The throttle slide of a small carburetor runs in a tube that needs a removable end. From the tube's face inward there is an M16 x 0.75 thread, 4.5 mm long, in a 15.2 mm register with a flat floor 5.7 mm deep. The slide, 11.94 mm across and 17.5 mm long, must be guided on beyond that floor. It opens by 10 mm and must stop with its outer end 6.0 mm outside the face, under cable pulls up to 60 N. Its spring, 8.8 mm across, pushes with 7 N and seats 6.8 mm outside the face. A rubber ring, 15 x 18.6 x 1 mm, seals at the face and should be squeezed to 0.8 mm. The cable adjuster, M6 x 0.75, enters on the axis. Users remove the end by hand to reach the slide. 100,000 a year.

The end piece is also a bearing, so it has to sit true. Its nose butts on the register's floor, metal to metal, which fixes the slide's stop and the 0.8 mm gap for the seal. A thread centres poorly; a 15.16 mm pilot, 1.8 mm long, does that in the 15.2 mm register. The 12.04 mm bore then carries on as the slide's guide, with 0.10 mm of clearance.

Zinc die casting gives the outer shape cheaply. Pilot, thread and bore are turned in one chucking, so they share an axis. A 14.9 mm relief, 1.2 mm long, lets the threading tool run out.

The slide stops on the bore's floor, and a recess 0.8 mm deeper holds the spring. Beyond it, almost 9 mm of metal takes the M6 adjuster. The outside is 19 mm across, with six ribs standing 0.5 mm out for the fingers.

The part in OpenSCAD (millimetres):

```openscad
// Throttle cap.

$fn = 96;
eps = 0.01;

STOCK = 0.4;  // on the cast nose, which is faced to length
M6_FINE = [6, 0.75];
M16_FINE = [16, 0.75];
SLIDE_L = 17.5;
SLIDE_ROOM = 9.2;
IDLE_X = -4.5;
STROKE = 10;
TUBE_END = 17;
SEAL_GAP = 0.8;
CAP_X = TUBE_END + SEAL_GAP;
CAP_D = 19;
CAP_L = 7.2;
CAP_BOSS_D = 10.3;
CAP_BOSS_L = 7.6;
RIB_W = 5;
RIB_L = 4.3;
REGISTER_DEPTH = 5.7;
PILOT_D = 15.16;
PILOT_L = 1.8;
CAP_BORE = 12.04;
CAP_RELIEF = 1.2;
SPIGOT_L = SEAL_GAP + REGISTER_DEPTH;
CAP_FLOOR = IDLE_X + STROKE + SLIDE_L - CAP_X;
CAP_SEAT = 0.8;

function xy(c) = [c[0], c[1]];
function unit(v) = v / norm(v);

// Points of a fillet of radius r at corner p, between neighbours a and b.
function fillet(a, p, b, r) =
    let (
        u = unit(a - p),
        v = unit(b - p),
        half = acos(u * v) / 2,
        centre = p + unit(u + v) * r / sin(half),
        start = p + u * r / tan(half) - centre,
        from = atan2(start[1], start[0]),
        sweep = -sign(cross(u, v)) * (180 - 2 * half),
        steps = ceil($fn / 4)
    )
    [for (i = [0:steps]) centre + r * [cos(from + sweep * i / steps), sin(from + sweep * i / steps)]];

// A polygon from corners [x, y] or [x, y, radius].
module outline(corners) {
    n = len(corners);
    polygon([
        for (i = [0:n - 1])
            each len(corners[i]) == 3
                ? fillet(xy(corners[(i + n - 1) % n]), xy(corners[i]), xy(corners[(i + 1) % n]), corners[i][2])
                : [corners[i]]
    ]);
}

// Half section of the casting; z = 0 bears on the seal.
module casting_profile() {
    r = CAP_D / 2;
    boss = CAP_BOSS_D / 2;
    top = CAP_L + CAP_BOSS_L;
    nose = -SPIGOT_L - STOCK;
    floor_z = CAP_FLOOR - 0.2;
    outline([
        [CAP_BORE / 2 - 0.2, nose],
        [M16_FINE[0] / 2 + 0.1, nose],
        [M16_FINE[0] / 2 + 0.3, 0],
        [r, 0],
        [r - 0.15, CAP_L, 3],
        [boss, CAP_L, 0.6],
        [boss - 0.45, top, 0.9],
        [2.4, top],
        [2.2, CAP_FLOOR + CAP_SEAT],
        [SLIDE_ROOM / 2 - 0.05, CAP_FLOOR + CAP_SEAT],
        [SLIDE_ROOM / 2, floor_z],
        [CAP_BORE / 2 - 0.4, floor_z]
    ]);
}

module rib() {
    r = CAP_D / 2;
    intersection() {
        rotate_extrude()
            outline([[r - 1, 0], [r + 0.5, 0], [r + 0.4, RIB_L, 0.3], [r - 1, RIB_L]]);
        rotate([90, 0, 90])
            linear_extrude(CAP_D)
                outline([
                    [-RIB_W / 2, 0],
                    [RIB_W / 2, 0],
                    [RIB_W / 2 - 0.15, RIB_L + 0.1, 1],
                    [0.15 - RIB_W / 2, RIB_L + 0.1, 1]
                ]);
    }
}

CAP_ROOT = 14.9;
CAP_CHAMFER = 0.3;
SPIGOT = [
    [PILOT_D / 2 - 0.15, -SPIGOT_L],
    [PILOT_D / 2, 0.15 - SPIGOT_L],
    [PILOT_D / 2, PILOT_L - SPIGOT_L],
    [M16_FINE[0] / 2, PILOT_L + 0.4 - SPIGOT_L],
    [M16_FINE[0] / 2, -CAP_RELIEF]
];
CAP_GUIDE = [
    [CAP_BORE / 2 + CAP_CHAMFER, -SPIGOT_L],
    [CAP_BORE / 2, CAP_CHAMFER - SPIGOT_L],
    [CAP_BORE / 2, CAP_FLOOR]
];

// Half section of the metal turned away around the spigot and in the bore.
module machining_profile() {
    polygon([
        [0, -SPIGOT_L - 1],
        [9, -SPIGOT_L - 1],
        [9, 0],
        [CAP_ROOT / 2, 0],
        [CAP_ROOT / 2, -CAP_RELIEF],
        for (i = [len(SPIGOT) - 1:-1:0]) SPIGOT[i],
        each CAP_GUIDE,
        [0, CAP_FLOOR]
    ]);
}

module cap() {
    difference() {
        union() {
            rotate_extrude()
                difference() {
                    casting_profile();
                    machining_profile();
                }
            for (i = [0:5])
                rotate([0, 0, i * 60])
                    rib();
        }
        // M6 x 0.75 takes the usual cable adjuster
        translate([0, 0, CAP_FLOOR])
            cylinder(d = M6_FINE[0], h = CAP_L + CAP_BOSS_L - CAP_FLOOR + eps);
    }
}

cap();
```
